A robot's wrist pivots on two taper roller bearings in the end of its upper arm. This part keeps their inner rings apart and so sets their preload.

- Bearings: 50 mm bore. The facing ends of the inner rings are nominally 60 mm apart and about 60 mm across.
- Each pair differs: its real distance can be up to 0.7 mm more than nominal, and the preload needs it matched closely.
- The housing's bore between the bearings is 78 mm across and 56.5 mm long. The outer rings, about 74 mm inside at that end, begin where it stops.
- A 50 mm shaft slides in by hand afterwards, from one side, through both rings and this part, which nobody can then reach.
- Three M8 screws clamp the stack with about 75 kN.
- Grease, 0 to 45 °C; 300 a year.

No fixed length suits every pair of bearings, so the spacer is turned over length and its ends are ground to suit the pair it will sit with. The nominal length is 60 mm. Quenched and tempered 42CrMo4 tube grinds well and keeps its length under the clamp: 75 kN on end faces of about 560 mm² is 134 MPa, which this steel bears easily.

The other problem is the blind assembly. A plain sleeve would drop to the bottom of the 78 mm housing before the shaft arrives. A middle land of 77.4 mm holds it within 0.3 mm of centre, and the 50.2 mm bore then lets the shaft find its way through.

The land is 40 mm long and stops 10 mm from each end. Beyond it the diameter falls to 58 mm, so the ends reach 1.75 mm into the outer rings without touching them. Ends of 60 mm, the size of the inner rings' faces, would be 2 mm too large for the bearings' cages: the cages stand out past the inner rings here and could rub, and the catalogue allows a shoulder of 58 mm at most. Edges have 0.3 mm chamfers.

The model, in FreeCAD:

```python
"""Wrist spacer."""

import FreeCAD as App
import Part
from FreeCAD import Vector

# taper roller bearing 30210, 50 x 90 x 21.75
WRIST_BEARING = {"bore": 50, "width": 21.75, "cone": 20}


def bearing_spacer(bearing, outer, shoulder, bore, end, chamfer=0.3):
    """It takes the screws' force between two inner rings; its middle land centres it in the housing's bore until the shaft is in.
    A pair of bearings measures up to 0.7 more than the nominal length drawn here, so each spacer is turned over length and ground to suit its own pair."""
    length = shoulder + 2 * (bearing["width"] - bearing["cone"])
    c = chamfer
    r_end = outer / 2
    r_land = (bore - 0.6) / 2
    r_in = (bearing["bore"] + 0.2) / 2

    # The half section as (radius, z), with every outside corner chamfered
    section = [
        (r_in + c, 0),
        (r_end - c, 0),
        (r_end, c),
        (r_end, end),
        (r_land - c, end),
        (r_land, end + c),
        (r_land, length - end - c),
        (r_land - c, length - end),
        (r_end, length - end),
        (r_end, length - c),
        (r_end - c, length),
        (r_in + c, length),
        (r_in, length - c),
        (r_in, c),
    ]
    points = [Vector(r, 0, z) for r, z in section]
    face = Part.Face(Part.makePolygon(points + points[:1]))
    return face.revolve(Vector(0, 0, 0), Vector(0, 0, 1), 360)


UPPER_END_T = 62
WRIST_SEAT, WRIST_SHOULDER = 33.75, 78

result = bearing_spacer(WRIST_BEARING, 58, 2 * (UPPER_END_T - WRIST_SEAT), WRIST_SHOULDER, 10)  # ends of 58 at most keep clear of the cages
Part.show(result)
```
